- Takes one wire of a signal circuit from inside an oil-filled relay to a ring lug in its terminal box.
- Datum: the head's upper face. The head sits in a hexagon pocket, 10.25 across flats and 2.5 deep, open below.
- An O-ring 6 × 1.5 seals on the stud from 18 to 20.5 mm up. It is slid on from the top.
- Above that come a washer 1.6, a nut 3, the M6 lug, a washer 1.6, a spring washer 1.6 and a nut 5.2.
- Below the head, a 0.75 mm² stranded lead is soldered on.
- 2 A steady, 10 A for a moment; nuts at 2 N m.
- Oil to 100 °C below, damp air above.
- 8,000 a year.

At 8,000 a year a headed and rolled stud beats one cut from bar. C260 brass is ductile enough to head, conducts well and solders easily; tin plating keeps both ends bright.

The head is 10 across flats and 2.5 high, flush in its pocket. The washers and nuts end 33.5 mm up without the lug. A 40 mm stud leaves about 4 mm of full thread for the lug. The thread keeps to the top 19.5 mm, so the O-ring seals on plain shank.

That ring must first pass the thread. The tip is therefore turned to a 20° cone, 2 mm long, down to 4.5 mm with a 0.5 mm radius, and the ring opens gradually.

The nuts' pull of 2 / (0.2 × 0.006) = 1,700 N gives 93 MPa on the thread's 18 mm² root.

Below the head a 3.2 mm tail stands out 4 mm. Its groove, 1.5 wide and 2.6 in diameter, holds the wrapped lead for soldering.

The model, in OpenSCAD:

```openscad
// Terminal stud. An M6 stud for a ring lug, with a solder tail under its head; its O-ring slides on over the rounded cone at its tip.

$fn = 96;

M6 = [6, 1];
LEAD_IN_ANGLE = 20;
LEAD_IN = tan(LEAD_IN_ANGLE);  // slope of edges that an O-ring passes, ISO 3601-2
STUD_L = 40;
STUD_AF = 10;
STUD_HEAD = 2.5;
STUD_TAIL_D = 3.2;
STUD_TAIL = 4;
STUD_TIP_D = 4.5;
STUD_TIP_ROUND = 0.5;
STUD_CONE = (M6[0] - STUD_TIP_D) / 2 / LEAD_IN;
TAIL_GROOVE_D = 2.6;
TAIL_GROOVE_W = 1.5;
TAIL_GROOVE_Z = -5.5;
eps = 0.01;

module make_washer(bore, d, t) {
    difference() {
        cylinder(d = d, h = t);
        translate([0, 0, -eps])
            cylinder(d = bore, h = t + 2 * eps);
    }
}

// The whole shank, plain below and threaded over its top 19.5 mm, with its cone and the round at its tip
module shank() {
    r = M6[0] / 2;
    steps = 24;
    // centre of the round, tangent to the cone and the end face
    round_x = STUD_TIP_D / 2
        - STUD_TIP_ROUND * (1 - sin(LEAD_IN_ANGLE)) / cos(LEAD_IN_ANGLE);
    round_z = STUD_L - STUD_TIP_ROUND;

    rotate_extrude()
        polygon(concat(
            [[0, -eps], [r, -eps], [r, STUD_L - STUD_CONE]],
            [for (i = [0 : steps])
                let (a = LEAD_IN_ANGLE + (90 - LEAD_IN_ANGLE) * i / steps)
                [round_x + STUD_TIP_ROUND * cos(a),
                 round_z + STUD_TIP_ROUND * sin(a)]],
            [[0, STUD_L]]
        ));
}

module head() {
    translate([0, 0, -STUD_HEAD])
        cylinder(r = STUD_AF / 2 / cos(30), h = STUD_HEAD, $fn = 6);
}

module tail() {
    difference() {
        translate([0, 0, -STUD_HEAD - STUD_TAIL])
            cylinder(d = STUD_TAIL_D, h = STUD_HEAD + STUD_TAIL);
        translate([0, 0, TAIL_GROOVE_Z])  // the lead is wrapped in here
            make_washer(TAIL_GROOVE_D, 2 * STUD_TAIL_D, TAIL_GROOVE_W);
    }
}

union() {
    shank();
    head();
    tail();
}
```
